- Where a motor's leads rise from the winding into the terminal box, they pass a hole in an iron casting. This part holds them apart and off the iron.
- The hole is 40 mm in diameter. Its top is widened to 44 mm for a depth of 10 mm.
- From the hole's centre, x across and y to the rear: three power leads, 8.9 mm thick, at x = −12, 0 and 12 mm, y = 3 mm. A sleeved pair of thermistor wires at x = −8, y = −11 mm needs a 3 mm passage.
- The power leads already carry M8 lugs, wider than the leads. The part must go on and come off without cutting them.
- The coil ends below reach an estimated 132 °C. The motor vibrates.
- One per motor, 3,000 motors a year.

Leads that rub on an iron edge wear through, so they need a soft grip that stands the heat from the winding. Silicone does. I cut the bush from 10 mm sheet with a water jet, since it has the same outline all the way through.

Each lead has its own hole of the lead's size, 8.9 mm for power and 3 mm for the thermistor pair. At 12 mm pitch, 3.1 mm of silicone remain between the power leads. The thermistor hole lies over 8 mm from the nearest of them.

A 0.5 mm slit runs from every hole to the rim, so the bush opens and goes round a lead below its lug. The same jet cuts the slits; a die's blade would only part the silicone and leave them no width.

The outside is 44.6 mm for a 44 mm seat. Pressing it in takes π × 0.6 = 1.9 mm off the circumference, about as much as the four slits are wide. So they nearly close, and the bush rests on the 2 mm ledge below.

CAD program (OpenSCAD, mm):

```openscad
// Lead bush. Grips the leads clear of the iron and of the thermistors' wires; slit, so that it comes off over the lugs.

$fn = 96;

lead_hole_y = 412;
bush_d = 44;
bush_t = 10;
bush_grip = 0.6;
bush_slit = 0.5;
lead_d = 8.9;
lead_pitch = 12;
lead_y = 415;
ptc_hole = 3;
ptc_hole_at = [-8, 401];

// A hole with its slit, which runs out through the rim in the direction way
module slit_hole(at, d, way) {
    translate([at.x, at.y - lead_hole_y])
        rotate(way) {
            circle(d = d);
            translate([0, -bush_slit / 2])
                square([bush_d, bush_slit]);
        }
}

linear_extrude(height = bush_t)
    difference() {
        circle(d = bush_d + bush_grip);
        for (k = [-1:1])
            slit_hole([k * lead_pitch, lead_y], lead_d, 90 - 90 * k);
        slit_hole(ptc_hole_at, ptc_hole, -90);
    }
```
